Long gripper fingers carry exchangeable pads to the workpiece. One finger bolts on each jaw, and we need 40 a year.

Datum is the centre of the jaw's outer face, which is 64 mm fore and aft and 80 mm high. It has M8 threads 22 mm before and behind centre, and 6 mm dowels 24 mm above and below, standing out 10 mm.

The pad lies on the finger's inner side, centred 149 mm forward. Two pins with 6 mm shanks, 10 mm long, locate it at 130 and 168 mm. Between them an 8 mm knob stem comes from outside. Its 12 mm retaining clip ends 14 mm from the knob's shoulder, goes on from the side and must not touch the pad.

The pad pushes outward with 250 N. Keep the finger light, and its bending at the pad under 0.2 mm.

Bending at the pad decides the thickness. The finger is a 6061 plate, 16 mm thick, milled to a wide head and a 44 mm blade. From head to pad is 114 mm, so it bends by 250 × 114³ / (3 × 69,000 × 15,019) = 0.12 mm. At 12 mm thickness it would be 0.28 mm, too much. The stress is about 15 MPa.

The head covers the jaw's 80 mm height, with room for screws and dowels. Radii of 10 mm lead into the blade, which is narrower to save mass. The whole finger is 218 mm long.

A 3 mm deep pocket, 14 × 40 mm, on the inner side leaves 13 mm for the knob's stem. The clip sits in it, 2 mm below the pad's face, and has room to go on sideways. Pin and dowel holes are reamed in one set-up, so pads sit alike on the jaws.

The model, in CadQuery:

```python
"""Finger."""

import cadquery as cq

LEAD = 0.5  # lead-in of the reamed holes
SLIP = 0.02
GRIPPER_W = 64
JAW_H, FINGER_SCREWS, FINGER_DOWELS = 80, [(-22, 0), (22, 0)], [(0, -24), (0, 24)]
FINGER_T, FINGER_L, FINGER_HEAD, FINGER_R, KNOB_FROM_TIP, PIN_PITCH = 16, 218, 67, 10, 37, 38
BLADE_H, CLIP_ROOM_W, CLIP_ROOM = 44, 14, 3
PIN_SHANK_D = 6
FINGER_TIP = GRIPPER_W / 2 - FINGER_L
KNOB_Y = FINGER_TIP + KNOB_FROM_TIP
CLEARANCE = {3: 3.4, 4: 4.5, 5: 5.5, 6: 6.6, 8: 9, 10: 11}
COUNTERBORE = {4: (8, 4.5), 5: (10, 5.5), 6: (11, 7), 8: (14, 9), 10: (18, 10.5)}

FINGER_STEP = GRIPPER_W / 2 - FINGER_HEAD
FINGER_OUTLINE = [
    (FINGER_TIP, -BLADE_H / 2), (FINGER_STEP, -BLADE_H / 2), (FINGER_STEP, -JAW_H / 2), (GRIPPER_W / 2, -JAW_H / 2),
    (GRIPPER_W / 2, JAW_H / 2), (FINGER_STEP, JAW_H / 2), (FINGER_STEP, BLADE_H / 2), (FINGER_TIP, BLADE_H / 2)]
PIN_SPOTS = [(KNOB_Y + PIN_PITCH / 2, 0), (KNOB_Y - PIN_PITCH / 2, 0)]

# the blade and its head, with the inner corners rounded
finger = (
    cq.Workplane("YZ")
    .polyline(FINGER_OUTLINE).close()
    .extrude(FINGER_T)
    .edges(cq.selectors.BoxSelector(
        (0, FINGER_STEP - 1, -BLADE_H / 2 - 1), (FINGER_T, FINGER_STEP + 1, BLADE_H / 2 + 1)))
    .fillet(FINGER_R)
)

# room for the clip
finger = (
    finger.copyWorkplane(cq.Workplane("YZ"))
    .center(KNOB_Y, 0)
    .slot2D(BLADE_H - 4, CLIP_ROOM_W, 90)
    .cutBlind(CLIP_ROOM)
)

# screws and knob, from the +X face
front = cq.Workplane("YZ", origin=(FINGER_T, 0, 0))
finger = (
    finger.copyWorkplane(front)
    .pushPoints(FINGER_SCREWS)
    .cboreHole(CLEARANCE[8], *COUNTERBORE[8])
    .copyWorkplane(front)
    .pushPoints([(KNOB_Y, 0)])
    .hole(8.1)
)

# reamed holes with their lead-in, from the -X face
for spots, d in [(FINGER_DOWELS, 6 + SLIP), (PIN_SPOTS, PIN_SHANK_D)]:
    finger = (
        finger.copyWorkplane(cq.Workplane("ZY"))
        .pushPoints([(z, y) for y, z in spots])
        .cskHole(d, d + 2 * LEAD, 90)
    )

result = finger
```
